Design a removable cover for a hand opening low in a vehicle's side plate, below its battery bay. Fitters reach the cable loom through it.

Measure from the opening's centre. The opening is 230 mm long and 56 mm high with 8 mm corners. Two M6 threads lie on its horizontal centre line, 135 mm to each side. The sill of the battery bay is 83 mm above, and batteries of 450 kg pass over it, so nothing may rise that far. A 24 mm lifting hole, 207 mm toward the nose and 12 mm up, must stay free.

The cover sees dust, shoes and the odd pallet splinter, but no working load. It should come off with one hand tool. Two vehicle sides and 30 vehicles make 60 a year.

A flat plate over the opening closes it without a frame or hinge. I use 3.04 mm S235, laser-cut and powder coated: it takes a kick between two screws 270 mm apart and needs no folded edge.

At 300 × 90 mm it overlaps the opening by 35 mm at each end and 17 mm above and below. The ends have to pass the screws, and 15 mm remains beyond each hole's centre. The top edge is 45 mm above centre, well below the battery sill, and the front end stops 45 mm short of the lifting hole's edge.

Two 6.6 mm clearance holes take M6 screws, so a single key removes the cover. Corners of 10 mm leave nothing sharp for a trouser leg. The plate has no other hole: nothing needs to pass through it, and even a 26 × 9 mm slot inside the opening's outline would let dust and thin splinters in to the loom.

CAD program (CadQuery, mm):

```python
"""Sill hatch, drawn lying on its inner face: y is up on the vehicle, and z points out of the side plate."""

import cadquery as cq

T3 = 3.04
CLEAR = {3: 3.4, 4: 4.5, 5: 5.5, 6: 6.6, 8: 9, 10: 11, 12: 13.5}  # clearance holes
SIDES = (1, -1)  # toward +x, toward -x
SILL_HATCH = (300, 90)
SILL_HATCH_SCREWS = 135

size = SILL_HATCH
screws = SILL_HATCH_SCREWS

result = (
    cq.Workplane("XY")
    .rect(*size)
    .extrude(T3)
    .edges("|Z")
    .fillet(10)
    .faces(">Z")
    .workplane(origin=(0, 0, T3))
    .pushPoints([(s * screws, 0) for s in SIDES])
    .hole(CLEAR[6])
)
```
